A swinging arm on a motion platform needs both its end stops held on the base. Design the piece that holds them.

The datum is the arm's shaft axis, in the arm's middle plane. The base's flat seat is 84.5 mm below it, and two uprights leave 70 mm between them, centred on that plane.

Parked, the arm points outward and 35 degrees down. Its underside is 10 mm above the line through the shaft, but out to 80 mm from the shaft it is level, 44 mm below the axis. It must meet an M20 x 1.5 shock absorber, 84 mm long, squarely at 111 mm along the arm; the absorber's lock nut and rest pad take 11 mm. The absorber may pass through a 35 x 23 mm slot in the base, centred 73 mm outward.

At the upper end, a spur presents an upright face 21 mm outward, 62 mm below the axis and 18 mm to the right, looking outward. A 40 mm long buffer with an 8 mm long M8 stud meets it.

Expect 5 kN on the absorber and 4.2 kN on the buffer. Yearly need: 180.

Both stops act in the same small space, so one block carries them: 48 long, 68 wide and 37.5 mm high, milled from S235. Its top slopes at 35 degrees, parallel to the parked arm, so the absorber's M20 x 1.5 thread is square to the arm and the lock nut seats flat. The thread is about 24 mm long on its axis and opens toward the slot.

The buffer screws into the upright back, which stands 21 + 40 = 61 mm from the shaft. Its blind M8 thread is 10.5 mm deep, 22.5 mm above the foot.

The buffer tries to tip the block over its outer edge: 4,200 x 22.5 = 94.5 N m. Two M8 screws 24 mm from that edge hold it with 2 kN each. Their heads are sunk, on 10 mm of metal. Two 6.2 mm holes fit over 6 mm dowels, which catch the block if it slips. They stand 25 mm to each side of the middle and the buffer 18 mm, so the nearer dowel takes 4,200 x (25 + 18)/50 = 3,612 N; the shear is then 3,612/28.3 = 128 MPa, about half of what shears a mild steel pin.

The part in build123d (millimetres):

```python
"""Stop block. Origin at the foot of its back: x outward from the shaft, y up."""

from math import cos, radians, sin, tan
from build123d import *

DOWN = (Align.CENTER, Align.CENTER, Align.MAX)
PITCH = {3: 0.5, 4: 0.7, 5: 0.8, 6: 1, 8: 1.25, 12: 1.75, 16: 2}
CLEAR = {3: 3.4, 4: 4.5, 5: 5.5, 6: 6.6, 8: 9}
LEAD_IN = 0.5
DRILL_POINT = 140
AXIS_X, AXIS_Z = 357, 147
PARKED = 35
CRANK_BELLY = 10
DECK_TOP = 63
SEAT_DEPTH = 0.5
SEAT_Z = DECK_TOP - SEAT_DEPTH
BLOCK_X, BLOCK_L, BLOCK_H, BLOCK_HALF = 418, 48, 37.5, 34
BLOCK_SCREW_X, BLOCK_DOWEL_X, BLOCK_HOLES_Y, BLOCK_SEAT, BLOCK_HEAD_ROOM, BLOCK_DOWEL_DEPTH = 24, 8, 25, 10, 14, 14
ABSORBER_ARM = 111
ABSORBER_D = 20
ABSORBER_NUT = (30, 6)
REST_PAD_T = 5
REST_RISE = ABSORBER_NUT[1] + REST_PAD_T
BUFFER_Y = -18
BUFFER_RISE = 22.5
BUFFER_STUD = 8
DOWEL_D = 6
DOWEL_HOLE = DOWEL_D + 0.2


def turned_by(point, angle):
    x, y = point
    return x * cos(radians(angle)) - y * sin(radians(angle)), x * sin(radians(angle)) + y * cos(radians(angle))


def section(points):
    """Half section (radius, z) of a round piece."""
    with BuildSketch(Plane.XZ) as half:
        Polygon(*points, align=None)
    return half.sketch


def round_part(points):
    with BuildPart() as part:
        revolve(section(points), Axis.Z)
    return part.part


def blind_thread(d, thread, drilled):
    """A tapped hole from z = 0 down, with its core hole and the drill's point."""
    core = (d - PITCH[d]) / 2
    return round_part([(0, 0), (0, -drilled - core / tan(radians(DRILL_POINT / 2))), (core, -drilled), (core, -thread), (d / 2, -thread), (d / 2, 0)])


def drill_point(d):
    return d / 2 / tan(radians(DRILL_POINT / 2))


REST_POINT = Vector(AXIS_X - BLOCK_X, AXIS_Z - SEAT_Z) + turned_by((ABSORBER_ARM, CRANK_BELLY - REST_RISE), -PARKED)
ABSORBER_SEAT = Plane(REST_POINT, x_dir=(*turned_by((1, 0), -PARKED), 0), z_dir=(*turned_by((0, 1), -PARKED), 0))
BUFFER_SEAT = Plane((0, BUFFER_RISE, -BUFFER_Y), z_dir=(-1, 0, 0))
BUFFER_THREAD, BUFFER_DRILL = BUFFER_STUD + 2.5, BUFFER_STUD + 5


def block_outline():
    """Its slope lies along the parked arm."""
    slope = tan(radians(PARKED))
    with BuildSketch() as outline:
        Polygon((0, 0), (BLOCK_L, 0), (BLOCK_L, REST_POINT.Y - (BLOCK_L - REST_POINT.X) * slope), (REST_POINT.X - (BLOCK_H - REST_POINT.Y) / slope, BLOCK_H), (0, BLOCK_H), align=None)
    return outline.sketch


dowel = DOWEL_HOLE / 2
with BuildPart() as block:
    extrude(block_outline(), BLOCK_HALF, both=True)
    with Locations(ABSORBER_SEAT):
        Cylinder(ABSORBER_D / 2, BLOCK_L, align=DOWN, mode=Mode.SUBTRACT)  # M20 x 1.5
    with Locations(BUFFER_SEAT):
        add(blind_thread(8, BUFFER_THREAD, BUFFER_DRILL), mode=Mode.SUBTRACT)
    for z in (-BLOCK_HOLES_Y, BLOCK_HOLES_Y):
        with Locations(Plane((BLOCK_SCREW_X, BLOCK_H, z), z_dir=(0, 1, 0))):
            CounterBoreHole(CLEAR[8] / 2, BLOCK_HEAD_ROOM / 2, BLOCK_H - BLOCK_SEAT, BLOCK_H)
        with Locations(Plane((BLOCK_DOWEL_X, 0, z), z_dir=(0, 1, 0))):
            add(round_part([(0, 0), (dowel + LEAD_IN, 0), (dowel, LEAD_IN), (dowel, BLOCK_DOWEL_DEPTH), (0, BLOCK_DOWEL_DEPTH + drill_point(DOWEL_HOLE))]), mode=Mode.SUBTRACT)

result = block.part
```
